Two syringes lie side by side in a bench pump, held down by one padded bar. The user tightens and frees the bar by hand, with the part wanted here.

- It carries an M6 x 45 stainless stud, pointing down, which screws into the syringe holder. 36 mm of the stud must stand out below the part, and the two must never turn against each other.
- Its underside presses on the bar's flat top, which is 20 mm wide and has a 6.2 mm hole for the stud. A spring keeps the bar up against it.
- Between the thinnest and thickest barrels it travels 14.5 mm, at 1 mm a turn.
- Final tightening takes an estimated 200 to 400 N mm, by fingers alone.
- With the clamp fully open, 41 mm remain above the bar under the shelf.
- Spills reach it, and it is wiped with 70% ethanol.
- 1,000 pieces a year; no dedicated tooling.

Going from the thinnest barrel to the thickest takes 14.5 turns, so the knob has to spin easily between fingertips and still tighten at the end. At 15 mm diameter, 400 N mm needs 400 / 15 = 27 N from each of two opposed fingers. A straight knurl over the upper 11.5 mm gives them grip.

I turn it from 303 stainless bar, which cuts freely, needs no dedicated tooling and stands ethanol once passivated.

The foot is plain and also 15 mm across, so it bears on the bar well outside the 6.2 mm stud hole and stays within the bar's 20 mm width. A 10 mm waist parts foot and grip.

The M6 thread is 10.5 mm deep. The stud goes in 9 mm, one and a half diameters, and is fixed with thread locker so that it turns with the knob. The hole is blind, with 3.5 mm of metal above the drill point, so spills cannot enter from the top. The whole is 18.5 mm high, well inside the 41 mm.

CAD program (CadQuery, mm):

```python
"""Clamp knob."""

from math import pi, radians, tan
import cadquery as cq

KNOB_D, KNOB_H, KNOB_FOOT, KNOB_WAIST, KNOB_WAIST_D = 15, 18.5, 4.5, 2.5, 10
KNURL_PITCH, KNURL_DEPTH = 1, 0.2  # straight
STUD_D = 6
STUD_IN = 9


def turned(*profile):
    """A solid of revolution about z, from (radius, z) corners."""
    return cq.Workplane("XZ").polyline(profile).close().revolve(360, (0, 0), (0, 1))


TAPS = {6: (5, 1)}  # drill, pitch


def tapped(d, depth):
    """A blind thread, drilled three pitches deeper."""
    drill, pitch = TAPS[d]
    end = depth + 3 * pitch
    return turned((0, 0), (d / 2, 0), (d / 2, depth), (drill / 2, depth), (drill / 2, end),
                  (0, end + drill / 2 / tan(radians(59))))


def knurl(d, start, end):
    """The grooves of a straight knurl."""
    groove = cq.Wire.makePolygon([cq.Vector(0, 0), cq.Vector(0.3, -0.4), cq.Vector(0.3, 0.4)], close=True)
    return (
        cq.Workplane("XY", origin=(0, 0, start))
        .polarArray(d / 2 - KNURL_DEPTH, 0, 360, round(pi * d / KNURL_PITCH))
        .eachpoint(lambda loc: groove.moved(loc), useLocalCoordinates=True)
        .extrude(end - start)
    )


r, waist, head = KNOB_D / 2, KNOB_WAIST_D / 2, KNOB_FOOT + KNOB_WAIST
result = (
    turned((0, 0), (r - 0.3, 0), (r, 0.3), (r, KNOB_FOOT - 0.3), (r - 0.3, KNOB_FOOT), (waist, KNOB_FOOT), (waist, head), (r - 0.5, head),
           (r, head + 0.5), (r, KNOB_H - 0.5), (r - 0.5, KNOB_H), (0, KNOB_H))
    .cut(tapped(STUD_D, STUD_IN + 1.5))
    .cut(knurl(KNOB_D, head, KNOB_H))
)
```
